Four of these carry a 38.7 kg spraying drone on the ground, and hold its tank and batteries in flight. Each leans 19° from upright. Measure along the leg from the skid's axis.

The skid joint grips a 20 mm round end from 13 to 46 mm. The body socket grips the other end from 402 to 435 mm. Both are bored 20.1 mm and close by pinch screws. A tank bracket clamps on from 229 to 257 mm and ties the leg sideways to the tank. Light clips for hoses and plugs clamp on higher up.

A landing at twice the weight puts 190 N upward on the skid joint. At full thrust the leg hangs 140 N from its socket. It gets wet with pesticide and mud. Make 8,000 a year, as light as the loads allow.

Every neighbour clamps onto a 20 mm round, so the leg stays a plain tube without a single hole, and clips can go anywhere along it. It is sawn to 422 mm, which fills the space between the seats at 13 and 435 mm.

Landing sets the wall. The worst section is at the lower edge of the tank bracket, 229 mm up. With the lean, the 190 N acts 229 x sin 19° = 75 mm to the side, which gives 14 N m. A wall of 1.5 mm has a section modulus of 375 mm³, so the stress is 38 MPa.

Phenolic laminate stands that, weighs about half as much as aluminium of the same size, and doesn't corrode in spray. The pull of 140 N in flight is small for the tube; there the grip of the socket matters more.

The part in FreeCAD (millimetres):

```python
"""Leg. z runs up the leg from its lower end, which sits 13 mm above the skid's axis, so add 13 to get the brief's measures."""

import FreeCAD as App
import Part
from FreeCAD import Vector

UP = Vector(0, 0, 1)
LEG_D = 20
LEG_WALL = 1.5
LEG_L = 422

d = LEG_D
wall = LEG_WALL
at = Vector(0, 0, 0)
along = UP
length = LEG_L

outer = Part.makeCylinder(d / 2, length, at, along)
inner = Part.makeCylinder(d / 2 - wall, length, at, along)

result = outer.cut(inner)
Part.show(result)
```
